- Foot of a robot's camera mast, which should fold back 90° about a hinge. Heights are from the hinge's axis.
- Mast: round tube, 28 mm outside and 24 inside, starting at 16. An M5 screw enters through its left wall at 28.
- Hinge: a 10 mm shoulder screw across a fork with an 18 mm slot. The slot's floor is at -21.
- The fork's ears rise to 14, and their rounded corners reach 15.9 mm from the axis. Below the corners their front and rear edges slope outward: they stand 15.8 mm from the axis at its height, and 17.1 mm in front of and behind it at -10.7.
- Above the hinge: 2.5 kg at 400 mm, with shocks of 3 g sideways. A stay takes the fore-and-aft load.
- Outdoors. Sixty a year.

A plug for a round tube and a tongue for a slot come from one bar of 6061: turned first, then milled flat on both sides.

The plug is 23.8 mm across and 24 long, tapped M5 at mid length. The tongue is 17.6 mm thick, so the mast has only 0.2 mm of play on each side. The hinge hole is 10.1 mm. Sideways shocks give 2.5 x 3 x 9.81 x 0.4 = 29 N m, and beside the hole that is under 50 MPa.

Below the axis the tongue ends at 12 mm. Its corners swing at 18.4 mm and clear the slot's floor.

The upper end falls short. The flats stop at 15 mm, where the full 28 mm diameter begins. Upright, that clears the ears by 1 mm, but their corners reach 15.9, so the shoulder touches them at about 20° of fold. At 90° it would cut 2.1 mm into their sloping rear edges, 10.7 mm below the axis. Before the mast can lie down, the ears must be rounded at the back to 14 mm about the axis, and cut straight down from there to 12 mm below it.

The part in CadQuery (millimetres):

```python
"""Mast heel."""

import math
import cadquery as cq

LEAD_IN = 0.5  # chamfer on shaft ends, spigots and seats
THREAD = {3: 0.5, 4: 0.7, 5: 0.8, 6: 1, 8: 1.25, 10: 1.5, 12: 1.75}  # ISO coarse pitches
MAST_HINGE_Z = 326
MAST_D = 28
MAST_WALL = 2
MAST_Z = (342, 625)
FOOT_SLOT = 18
PLUG_L = 24


def tapped(m, depth):
    """Blind threads, tapped half a pitch and drilled three pitches deeper."""
    core, cut, end = round(m - THREAD[m] + 0.01, 1), round(depth + THREAD[m] / 2, 1), depth + 3 * THREAD[m]
    tip = end + core / 2 / math.tan(math.radians(70))
    return (
        cq.Workplane("XY")
        .polyline([(0, 0), (m / 2, 0), (m / 2, -cut), (core / 2, -cut), (core / 2, -end), (0, -tip)])
        .close()
        .revolve(360, (0, 0, 0), (0, 1, 0))
    )


tongue, shoulder = FOOT_SLOT / 2 - 0.2, MAST_Z[0] - MAST_HINGE_Z

heel = (
    cq.Workplane("XY", origin=(0, 0, -12))
    .circle(MAST_D / 2)
    .extrude(shoulder + 12)
    .edges("%CIRCLE")
    .chamfer(LEAD_IN)
    .faces(">Z")
    .workplane()
    .circle((MAST_D - 2 * MAST_WALL - 0.2) / 2)
    .extrude(PLUG_L)
    .faces(">Z")
    .edges()
    .chamfer(LEAD_IN)
)

flats = (
    cq.Workplane("XY", origin=(0, 0, -12))
    .pushPoints([(0, way * (20 + tongue) / 2) for way in (-1, 1)])
    .rect(40, 20 - tongue)
    .extrude(shoulder - 1 + 12)
)
hinge = cq.Workplane("XZ").circle(10.1 / 2).extrude(20, both=True)
screw = tapped(5, 11).translate((0, MAST_D / 2 - MAST_WALL, shoulder + PLUG_L / 2))

result = heel.cut(flats).cut(hinge).cut(screw)
```
